To hold its speed, a laboratory shaker counts light pulses from one of its cranks, and this part interrupts the light. It sits against the underside of the crank's 32 mm collar, round a 14 mm seat. The collar has two M4 threads, 11 mm to either side of the axis and both 5 mm off the centre line. A fixed optical fork reaches in from the side. Its gap is 4 mm high, centred 0.5 mm below the collar's face, and open from 19 to 29 mm from the axis. The crank turns at 30 to 500 rpm, and the controller wants at least 15 pulses a second at 50 rpm. The space is dry but not sealed. One goes into each of 1,500 machines a year.

At 50 rpm, 15 pulses a second need 15 x 60 / 50 = 18 slots; I take 20. They are 3 mm wide and 7 mm long, on a 42 mm circle where the pitch is 6.6 mm, so slots and bars are nearly equal.

The disc is 52 mm across, which leaves 3 mm to the root of the fork. A closed 1.5 mm rim outside the slots leaves no loose teeth to bend. At 1 mm thick it lies in the middle of the fork's gap, with 1.5 mm free on each side.

Laser-cut 304 sheet needs no coating against rust. The 14.3 mm bore centres it closely enough for counting, so no hole has to be machined. Two 4.5 mm holes match the collar's threads.

The part in OpenSCAD (millimetres):

```openscad
// Sensor disc.

$fn = 96;

M4_CLEAR = 4.5;
SEAT_D = 14;
COLLAR_SCREWS = [[-11, 5], [11, 5]];  // off centre, to match the collar's threads
DISC_D = 52;
DISC_T = 1;
DISC_SLOTS = 20;

module slot(length, width) {
    hull()
        for (x = [-1, 1] * (length - width) / 2)
            translate([x, 0]) circle(d = width);
}

module disc() {
    linear_extrude(DISC_T)
        difference() {
            circle(d = DISC_D);
            for (i = [0 : DISC_SLOTS - 1])
                rotate(i * 360 / DISC_SLOTS)
                    translate([DISC_D / 2 - 5, 0]) slot(7, 3);
            circle(d = SEAT_D + 0.3);
            for (at = COLLAR_SCREWS)
                translate(at) circle(d = M4_CLEAR);
        }
}

disc();
```
